This piece links the ball nut of an electric cylinder to its push rod and slides in the barrel. Its rear face is zero, forward positive.

- Barrel: 31 mm bore, with a keyway on each side.
- Ball nut: 23.96 mm body from -1 to 27 mm, then an M20 x 1 nose to 37 mm. Its 12 mm screw passes right through.
- Rod: end face at 40 mm, 24.9 mm outside, with a 22.5 mm counterbore 2.5 deep and an M22 x 1 thread to 12.5 mm inside it.
- Two keys, 6.06 mm wide, 15.94 long and 3.8 high, with round ends. Their tops run 17.1 mm from the axis.
- Two split guide bands, 4 x 1.5 mm.
- A bumper ring at each end, 30 x 25.2 x 2 mm.
- A 4 x 4 x 2 mm magnet for switches above the barrel. The piston may go in either way round.

It carries 280 N both ways and 0.26 N m.

Everything is concentric except keys and magnets, so I turn it from 6061-T6 bar and mill only the pockets.

The body is 30.4 mm across and 38 mm long. The bands stand out to 30.9 mm, so they touch the barrel and the aluminium doesn't. Their grooves start 1.5 mm from each end, which sets the bands 30.8 mm apart, a wide base for this length.

The nut seats in a 24 mm bore against a shoulder at 27 mm. In front, a 24.9 mm neck fits inside the bumper and ends at 40 mm as the rod's shoulder. A 22.46 mm pilot between this shoulder and the M22 x 1 thread centres the rod.

Key pockets have their floors 13.3 mm from the axis, which leaves 1.3 mm over the nut's bore. The magnet pockets leave 0.9 mm. These floors are thin but only locate their parts. Two magnet pockets lie opposite each other, so one is under the switches whichever way round the piston goes in.

The part in build123d (millimetres):

```python
"""Piston."""

from build123d import *

EDGE = 0.3  # edge break
THREAD_IN = 0.7  # chamfer at the start of a fine thread
SLIP = 0.04  # a pilot is this much under its bore
RELIEF_W = 2  # relief groove behind a fine thread
RELIEF_UNDER = 1.6  # an outside relief is this much under the thread
RELIEF_OVER = 0.3  # an inside relief is this much over it
BORE = 31
PISTON_D, PISTON_L, PISTON_HOLE = 30.4, 38, 14
NECK_D = 24.9  # carries the front bumper, and is the shoulder for the rod
NOSE_THREAD, NOSE_L, NOSE_PILOT_D, NOSE_PILOT_L = 22, 11, 22.5, 2
BAND_W = 4
BAND_T = 1.5
BAND_PLAY = 0.1
BAND_FROM_END = 1.5
KEY_W, KEY_L, KEY_H, KEY_FLOOR, KEY_AT = 6, 16, 3.8, 13.3, 23
MAGNET_L, MAGNET_W, MAGNET_T, MAGNET_FLOOR, MAGNET_AT = 4, 4, 2, 12.9, 26  # 8 mT at a switch that trips at 3; a longer one would trip it again with each end
MAGNET_PLAY = 0.2
MAGNET_TURNS = [0, 180]  # one lies under the switches whichever way round the keys go in
BUMPER_T = 2
NUT_D = 24
NUT_L = 38
NUT_THREAD = 20
NUT_NOSE_L = 10
NUT_PROUD = 1  # behind the piston
NOSE_AT = PISTON_L + BUMPER_T
NUT_SEAT_DEPTH = NUT_L - NUT_NOSE_L - NUT_PROUD
BAND_SEAT_D = BORE - BAND_PLAY - 2 * BAND_T
BAND_GROOVE_W = BAND_W + 0.2
BAND_GROOVES = [BAND_FROM_END, PISTON_L - BAND_FROM_END - BAND_GROOVE_W]
BASE = (Align.CENTER, Align.CENTER, Align.MIN)
TOP = (Align.CENTER, Align.CENTER, Align.MAX)


def turned(points):
    """Half section of a round piece, from (diameter, z) corners."""
    with BuildSketch(Plane.XZ) as half:
        Polygon(*[(d / 2, z) for d, z in points], align=None)
    return half.sketch


def circles(part, d, *zs):
    """The round edges of diameter d at those heights."""
    return [e for e in part.edges().filter_by(GeomType.CIRCLE) if abs(2 * e.radius - d) < 1e-3 and any(abs(e.arc_center.Z - z) < 1e-3 for z in zs)]


with BuildPart() as piston:
    Cylinder(PISTON_D / 2, PISTON_L, align=BASE)
    Cylinder(NECK_D / 2, NOSE_AT, align=BASE)
    with Locations((0, 0, NOSE_AT)):
        Cylinder((NOSE_PILOT_D - SLIP) / 2, NOSE_PILOT_L, align=BASE)
        Cylinder((NOSE_THREAD - RELIEF_UNDER) / 2, NOSE_L, align=BASE)
    with Locations((0, 0, NOSE_AT + NOSE_L)):
        Cylinder(NOSE_THREAD / 2, NOSE_L - NOSE_PILOT_L - RELIEF_W, align=TOP)
    Hole(PISTON_HOLE / 2)
    Cylinder(NUT_D / 2, NUT_SEAT_DEPTH, align=BASE, mode=Mode.SUBTRACT)
    Cylinder(NUT_THREAD / 2, PISTON_L, align=BASE, mode=Mode.SUBTRACT)
    with Locations((0, 0, PISTON_L)):
        Cylinder((NUT_THREAD + RELIEF_OVER) / 2, RELIEF_W, align=TOP, mode=Mode.SUBTRACT)
    chamfer(circles(piston, PISTON_D, 0, PISTON_L) + circles(piston, NUT_D, 0) + circles(piston, NOSE_PILOT_D - SLIP, NOSE_AT + NOSE_PILOT_L), EDGE)
    chamfer(circles(piston, NOSE_THREAD, NOSE_AT + NOSE_L), THREAD_IN)
    for z in BAND_GROOVES:
        revolve(turned([(BAND_SEAT_D, z), (BORE, z), (BORE, z + BAND_GROOVE_W), (BAND_SEAT_D, z + BAND_GROOVE_W)]), Axis.Z, mode=Mode.SUBTRACT)
    for side in (-1, 1):
        with BuildSketch(Plane.YZ.offset(side * KEY_FLOOR)):
            with Locations((0, KEY_AT)):
                SlotOverall(KEY_L, KEY_W, rotation=90)
        extrude(amount=side * KEY_H, mode=Mode.SUBTRACT)
    for turn in MAGNET_TURNS:
        with BuildSketch(Plane.XZ.rotated((0, 0, turn)).offset(-MAGNET_FLOOR)):
            with Locations((0, MAGNET_AT)):
                SlotCenterToCenter(MAGNET_L, MAGNET_W + MAGNET_PLAY, rotation=90)
        extrude(amount=-2 * MAGNET_T, mode=Mode.SUBTRACT)

result = piston.part
```
